One of two side frames under a robot's bowing torso, holding the undriven end of the waist axis; 100 a year. Datum: the deck's top under that axis, y rearward, z up. At z 406 a 25 × 37 × 7 mm bearing enters from the inner side, loaded with 1,600 N downward; cables pass through it and down the outer face. The deck has M6 clearance holes at y −190, −100, −10 and 70, and 5 mm dowel holes at −145 and 30. Inside are three 18 mm ties with M6 threads, reaching 1.5 mm in, at (−140, 132), (60, 132) and (−55, 292), and a crossbar with M6 threads at (±8, 89), pulling up with 825 N. Outside, M4 studs of cover spacers come at (−120, 172), (75, 172) and (40, 352). Covers leave room from y −280 to 100 at the deck, narrowing to −85 to 85 at the axis.

All loads lie nearly in one plane, so a flat plate carries them from bearing to deck. I laser cut it from 6061-T6, bore the bearing seat on the mill, and drill and tap in a jig.

The thickness is 10 mm for two reasons. The bearing takes 7 mm of it and a 3 mm shoulder stops the ring, with a 33 mm hole for the cables. And the foot's M6 threads go into the plate's edge, where 10 mm leaves 2 mm of metal on either side. Those threads are 17 mm deep, with two pressed dowels between them to set the place.

The seat is 36.98 mm, a light press. Pressure in it is only 1,600 / (37 × 7) = 6 MPa.

The outline is 295 mm long at the foot and tapers under the leaning covers to an 84 mm round at the bearing. Two windows take out metal that carries little. The ties sit in pockets 1.5 mm deep, which locate them. Four 5.5 mm holes take cable ties.

CAD program (build123d, mm):

```python
"""Pedestal idler plate. Z counts from the floor, so the deck's top is at 308; X counts from the robot's middle, so the inner face is at -66."""

from dataclasses import dataclass
from build123d import *

WAIST_Z = 714  # waist pitch axis
PITCH = {2: 0.4, 2.5: 0.45, 3: 0.5, 4: 0.7, 5: 0.8, 6: 1.0, 8: 1.25}
CLEAR = {2: 2.2, 2.5: 2.7, 3: 3.2, 4: 4.3, 5: 5.3, 6: 6.4, 8: 8.4}  # ISO 273, fine
HEAD = {2: 3.8, 2.5: 4.5, 3: 5.5, 4: 7, 5: 8.5, 6: 10, 8: 13}  # ISO 4762
SUNK = 2.24  # ISO 10642: head over thread
SLIP, PRESS, BOND = 0.04, 0.02, 0.06  # on the diameter
LEAD = 0.4  # lead-in chamfer
NIP = 0.03  # a clamp meets its bearing's shim so much before it meets its seat
SHIM = 0.2  # for a ring of full width; each is picked in steps of 0.02 to the measured gap, so the nip holds on rings up to 0.12 narrower


@dataclass(frozen=True)
class Module:
    """One size of rotary joint. Z runs along its axis."""

    name: str
    outer: float
    case: float  # the motor housing, which is also the pilot in the link
    mount: tuple  # circle, thread, count, length of the mounting screws, length of the closing screws
    out: tuple  # circle, thread, count, pilot, dowel
    roller: tuple  # cross-roller bearing: bore, outside, width
    seal: tuple  # bore, outside
    spline: tuple  # circular spline: outside, circle, thread, width, screw length, holes, pilot
    hat: tuple  # flexspline: barrel, length, and of its brim the outside, inside, thickness, circle, holes and their size
    plates: tuple  # thickness of the cap, the flange's rim, the brake housing's flange and the motor flange
    stator: tuple  # outside, bore, length
    brake: tuple  # outside, length, N m, watts
    shaft: tuple  # bearing seats, bore, outside of its bearings
    lips: tuple  # stock seals of the G series: outside and width of the one round the shaft, width of the one on its nose
    tube: tuple  # outside, bore
    rear_screw: float
    coil_hole: float  # for the brake's lead in its sleeve
    sockets: tuple  # for the lead through the centre tube and for the one from outside; x and y of their mouths on the board
    ratio: int
    watts: int
    torque: tuple  # rated, peak
    gear: tuple  # the strain wave set, a hollow silk-hat one with the mounting sizes of SHG-2A: size, and its own rated and repeated peak torque

    BALL_W, BUSH_L, LIP, PLATE, ENCODERS, BOARD, SPIGOT, RELIEF, WINDING, CHANNEL, BRAKE_HUB = 4, 8, 0.6, 2, 4.1, 1.6, 1.5, 2.2, 2, 1.3, 4
    TUBE_Z, THROAT = -3, 0.5

    head_z = property(lambda m: -0.5 - m.mount[1])
    roller_z = property(lambda m: m.head_z - m.plates[0])
    roller_end = property(lambda m: m.roller_z - m.roller[2])
    shim_z = property(lambda m: m.roller_z + SHIM - NIP)
    mouth = property(lambda m: m.out[3] - 3)  # of the flange's bore
    race = property(lambda m: (m.roller[0] + m.roller[1]) / 2)
    rim_z = property(lambda m: m.roller_end - 2)
    spline_z = property(lambda m: m.rim_z - m.plates[1])
    spline_end = property(lambda m: m.spline_z - m.spline[3])
    spline_pilot = property(lambda m: m.spline[6] + SLIP)
    nose_z = property(lambda m: m.spline_z + 0.3)  # shoulder of the rotor's front bearing
    nose_room = property(lambda m: m.nose_z + m.BALL_W + 0.5 + m.lips[2])
    gear_room = property(lambda m: max(m.spline[0] + 0.8, m.hat[3]))
    brim = property(lambda m: m.hat[2])
    hat_end = property(lambda m: m.spline_z - m.hat[1])
    brim_z = property(lambda m: m.hat_end + m.hat[4])
    motor_z = property(lambda m: m.hat_end - m.plates[2])
    skirt_end = property(lambda m: m.motor_z - m.SPIGOT)
    mount_z = property(lambda m: m.motor_z - m.plates[3])
    brake_z = property(lambda m: m.motor_z + m.brake[1])
    crown_z = property(lambda m: m.brake_z + m.lips[1] + 1)  # top of the brake housing
    winding_z = property(lambda m: m.motor_z - m.CHANNEL)
    stack_z = property(lambda m: m.winding_z - m.WINDING)
    stator_end = property(lambda m: m.winding_z - m.stator[2])
    plate_z = property(lambda m: m.stator_end - 1)
    case_end = property(lambda m: m.plate_z - 0.8)
    plate_end = property(lambda m: m.plate_z - m.PLATE)
    tail_z = property(lambda m: m.plate_end + m.LIP + m.BALL_W)  # shoulder of the rotor's rear bearing
    shaft_end = property(lambda m: m.plate_end - 1.3)
    board_z = property(lambda m: m.plate_end - m.ENCODERS)
    board_end = property(lambda m: m.board_z - m.BOARD)
    board_face = property(lambda m: Pos(0, 0, m.board_end) * Rot(180, 0, 0))
    ring_z = property(lambda m: m.shaft_end - 0.7)  # shoulder of the output's encoder ring
    ring_face = property(lambda m: m.board_z + 1.2)
    wall = property(lambda m: (m.stator[0] + m.case) / 2)  # circle of the rear screws
    board_hole = property(lambda m: m.tube[1] + 4)
    grip_y = property(lambda m: m.board_hole / 2 + 5)
    ball_seat = property(lambda m: m.shaft[2] + BOND / 2)  # the rear bearing locates the rotor both ways, and is set in retaining compound
    hub = property(lambda m: m.shaft[0] + 2)  # bore of wave generator and rotor
    land = property(lambda m: m.shaft[0] + 3)  # the shaft seal runs here
    collar = property(lambda m: m.shaft[0] + 5)  # bore of the brake disc
    lead_r = property(lambda m: m.stator[0] / 2 - 3.5)


WAIST = Module("Waist", 108, 90, (96, 4, 8, 80, 70), (48, 6, 6, 30, 5), (60, 90, 13), (68, 78), (85, 75, 4, 10, 16, 16, 67), (62.5, 34, 104, 88, 3.3, 96, 12, 4.5),
               (3.5, 6, 2, 11), (80, 50, 24), (56, 16, 1.1, 7), (25, 19, 32), (35, 4, 4), (18, 15), 2.5, 2.8, ("Power socket", "Power socket", 25, 2.2), 120, 400, (75, 150), (25, 87, 217))
LEG_X, LEG_T = 66, 10
TUB_Z = (107, 303)
DECK_T = 5
DECK_Z = TUB_Z[1] + DECK_T
SUB = Mode.SUBTRACT
UNDER = (Align.CENTER, Align.CENTER, Align.MAX)
FLIP = Rot(180, 0, 0)
X, Y, Z = Vector(1, 0, 0), Vector(0, 1, 0), Vector(0, 0, 1)


def seat(origin, z, x=None):
    """A place whose Z points out of the face that a screw or module sits on."""
    return Location(Plane(origin, z_dir=z, x_dir=x) if x else Plane(origin, z_dir=z))


def circle(count, pcd, z=0, start=0, at=Location()):
    return [at * Rot(0, 0, start + 360 * k / count) * Pos(pcd / 2, 0, z) for k in range(count)]


def bore(seats, d, depth, mode=SUB):
    with Locations(*seats):
        Cylinder(d / 2, depth, align=UNDER, mode=mode)


def cone(seats, d, small):
    """A 90 degree countersink or lead-in."""
    with Locations(*seats):
        Cone(small / 2, d / 2, (d - small) / 2, align=UNDER, mode=SUB)


def tapped(seats, m, depth, blind=False):
    bore(seats, m, depth)
    if blind:
        bore(seats, round((m - PITCH[m]) * 20) / 20, depth + 3 * PITCH[m])


def sunk(seats, m, depth):
    bore(seats, CLEAR[m], depth)
    cone(seats, SUNK * m, CLEAR[m])


def counterbored(seats, m, depth, sink):
    bore(seats, CLEAR[m], depth)
    bore(seats, HEAD[m] + 0.6, sink)


def dowel_holes(seats, d, depth):
    """Blind, and reamed for a press."""
    bore(seats, d - PRESS / 2, depth + 1.1)
    bore(seats, d - 0.2, depth + 1.6)


def across(x):
    """A sketch plane with Y and Z as its axes; it extrudes toward +X."""
    return Plane.YZ.offset(x)


def outline(*corners, mode=Mode.ADD):
    """A polygon of corners (u, v) or (u, v, radius)."""
    if sum(a[0] * b[1] - a[1] * b[0] for a, b in zip(corners, corners[1:] + corners[:1])) < 0:
        corners = corners[::-1]
    face = Face(Wire.make_polygon([c[:2] for c in corners]))
    for c in (c for c in corners if len(c) > 2):
        face = face.fillet_2d(c[2], [min(face.vertices(), key=lambda v: (Vector(v) - Vector(c[:2])).length)])
    add(face, mode=mode)


def disc(u, v, d, mode=Mode.ADD):
    with Locations((u, v)):
        Circle(d / 2, mode=mode)


def out_seats(m, z=0, at=Location()):
    return circle(m.out[2], m.out[0], z, 45 if m.out[2] == 4 else 0, at)


def dowel_seat(m, z=0, at=Location()):
    return circle(1, m.out[0], z, 90, at)


def output_seat(m, at, thick, pilot_depth, heads):
    """Pilot, dowel hole and screw holes for a module's output flange."""
    bore([at * FLIP], m.out[3], pilot_depth)
    cone([at * FLIP], m.out[3] + 2 * LEAD, m.out[3])
    bore(dowel_seat(m, thick, at), m.out[4] + PRESS, thick)
    seats = out_seats(m, thick, at)
    if heads == "sunk":
        sunk(seats, m.out[1], thick)
    elif heads == "bored":
        counterbored(seats, m.out[1], thick, m.out[1])
    else:
        bore(seats, CLEAR[m.out[1]], thick)


WAIST_PITCH_AT = seat((LEG_X, 0, WAIST_Z), X, -Y)
IDLER = (25, 37, 7)  # bearing 6805
IDLER_SEAT = IDLER[1] - PRESS
LEG_FOOT, LEG_DOWELS = (-190, -100, -10, 70), (-145, 30)
LEG_TIES, TIE_D, TIE_SEAT = [(-140, 440), (60, 440), (-55, 600)], 18, 1.5
TIE_HOLES = [(-24, 622), (-2, 622), (10, 445), (36, 445)]  # for the ties that hold the cables, which aren't drawn
ANCHOR_Z = 434
CLEVIS_Z = (ANCHOR_Z - 27, ANCHOR_Z - 12)
ANCHOR_BAR = (CLEVIS_Z[0] - 20, CLEVIS_Z[0])
ANCHOR_BOLTS = [(y, sum(ANCHOR_BAR) / 2) for y in (-8, 8)]
LEG_POSTS = [(-120, 480), (75, 480), (40, 660)]


def leg_dowels(side):
    return [seat((side * (LEG_X + LEG_T / 2), y, DECK_Z), -Z) for y in LEG_DOWELS]


side = -1

inner = side * LEG_X
with BuildPart() as p:
    with BuildSketch(across(inner)):
        disc(0, WAIST_Z, 84)
        outline((-205, DECK_Z), (-205, 380, 30), (-37, WAIST_Z + 19.9), (20, WAIST_Z + 30), (70, 665, 30), (90, 480, 60), (90, DECK_Z))
        outline((-160, 350, 12), (-30, 350, 12), (-30, 415, 12), (-130, 415, 12), mode=SUB)
        outline((-95, 470, 12), (40, 470, 12), (25, 570, 12), (-50, 570, 12), mode=SUB)
    extrude(amount=side * LEG_T)
    outside = lambda points: [seat((inner + side * LEG_T, y, z), X * side) for y, z in points]
    bore(outside(LEG_TIES + ANCHOR_BOLTS), CLEAR[6], LEG_T)
    bore(outside(TIE_HOLES), 5.5, LEG_T)
    tapped(outside(LEG_POSTS), 4, LEG_T)
    tapped([seat((inner + side * LEG_T / 2, y, DECK_Z), -Z) for y in LEG_FOOT], 6, 17, blind=True)
    dowel_holes(leg_dowels(side), 5, 10)
    bore([seat((inner, y, z), X * -side) for y, z in LEG_TIES], TIE_D, TIE_SEAT)
    if side > 0:
        output_seat(WAIST, WAIST_PITCH_AT, LEG_T, LEG_T, "bored")
    else:
        face = seat((inner, 0, WAIST_Z), X)
        bore([face], IDLER_SEAT, IDLER[2])
        cone([face], IDLER_SEAT + 2 * LEAD, IDLER_SEAT)
        bore([face], IDLER[1] - 4, LEG_T)

result = p.part
```
